A small brushed motor drives a robot's gear train through this, its first toothed piece. Distances are along the motor's shaft from its front face, in mm.

- Shaft: 2.0 steel, knurled, ending at 9.5. The learner fits the piece by hand, with no gauge for its position.
- Mating gear: a 38-tooth crown, module 0.5, 20°, its axis square to the shaft and 15.5 from the motor's face. Its teeth lie from 5.2 to 6.2; their tips are 1.7 and their roots 2.8 from the shaft's axis. Reduction: 4.75.
- Fitted to the motor, it must pass through a 6.06 hole.
- On the side away from the crown, another gear runs 3.7 from the shaft's axis. The crown's own hub begins at 11.8.
- Motor: 3.5 mN m stalled, 12,300 rpm free.
- 6,000 a year.

A reduction of 4.75 from 38 teeth leaves eight. So few teeth would be undercut, so the profile is shifted outward by 0.4 module, which also thickens their roots. The tip radius of 2.65 mm clears the crown's roots by about 0.2 mm and lets the pinion through the 6.06 mm hole.

The knurled shaft drives by press fit alone: a 1.9 mm bore on 2.0 mm. That stretches the bore by 5 %, with only 0.6 mm of wall below the tooth gaps. Nylon 6 takes such a stretch better than stiffer acetal would. Tooth load is small, 3.5 / 2 = 1.75 N.

The bore is blind, 5.2 mm deep in a 6 mm length. Pressed home, its floor meets the shaft's end and the pinion covers 4.3 to 10.3 mm. The crown's teeth then always fall well inside its length, without a gauge. The closed end also gives the mould a place to feed the plastic centrally. A chamfer at the mouth guides the shaft in.

The model, in build123d:

```python
"""Motor pinion: z = 0 is its open end, 4.3 from the motor's front face, and +z points away from the motor."""

from math import acos, cos, pi, radians, sin, tan
from build123d import *

LEAD_IN = 0.3
MODULE, PRESSURE, BACKLASH = 0.5, radians(20), 0.08
MOTOR_TEETH = 8
SHIFT = 0.4  # outward, in modules
MOTOR_TIP_R = 2.65
MOTOR_ROOT_H = 0.12
PINION_L, PINION_BORE, PINION_DEPTH = 6, 1.9, 5.2  # the motor's shaft stops on the floor of the bore


def rods(places, d, z0, z1, mode=Mode.ADD):
    """Plain pins or holes along z."""
    with Locations(*[(x, y, (z0 + z1) / 2) for x, y in places]):
        Cylinder(d / 2, abs(z1 - z0), mode=mode)


def lead_ins(places, d, z, way):
    """Chamfers at the mouths of holes that open toward way."""
    radii = (d / 2, d / 2 + LEAD_IN)
    with Locations(*[(x, y, z - way * LEAD_IN / 2) for x, y in places]):
        Cone(*(radii if way > 0 else radii[::-1]), LEAD_IN, mode=Mode.SUBTRACT)


def polar(r, angle, centre=(0, 0)):
    return centre[0] + r * cos(angle), centre[1] + r * sin(angle)


def involute(angle):
    return tan(angle) - angle


def half_tooth(teeth, shift, r):
    """Half the angle that a tooth spans at radius r."""
    pitch_r = MODULE * teeth / 2
    at_pitch = (MODULE * (pi / 2 + 2 * shift * tan(PRESSURE)) - BACKLASH / 2) / (2 * pitch_r)
    return at_pitch + involute(PRESSURE) - involute(acos(min(1, pitch_r * cos(PRESSURE) / r)))


def gear(teeth, shift, z, tip_r, root_h, phase=0):
    """The face of an involute gear with round roots and a tooth on +x, or phase pitches from it."""
    step, root_r = 2 * pi / teeth, MODULE * (teeth / 2 + shift - 1.25)
    radii = (root_r + root_h, (root_r + root_h + tip_r) / 2, tip_r)
    edges = []
    for k in range(teeth):
        mid = (k + phase) * step
        rise, fall, after = ([(*polar(r, m + way * half_tooth(teeth, shift, r)), z) for r in radii] for m, way in ((mid, -1), (mid, 1), (mid + step, -1)))
        edges += [Edge.make_three_point_arc(*rise), Edge.make_line(rise[2], fall[2]), Edge.make_three_point_arc(*fall[::-1]),
                  Edge.make_three_point_arc(fall[0], (*polar(root_r, mid + step / 2), z), after[0])]
    return Face(Wire(edges))


with BuildPart() as pinion:
    extrude(gear(MOTOR_TEETH, SHIFT, 0, MOTOR_TIP_R, MOTOR_ROOT_H, 0.5), PINION_L, dir=(0, 0, 1))
    rods([(0, 0)], PINION_BORE, 0, PINION_DEPTH, Mode.SUBTRACT)
    lead_ins([(0, 0)], PINION_BORE, 0, -1)

result = pinion.part
```
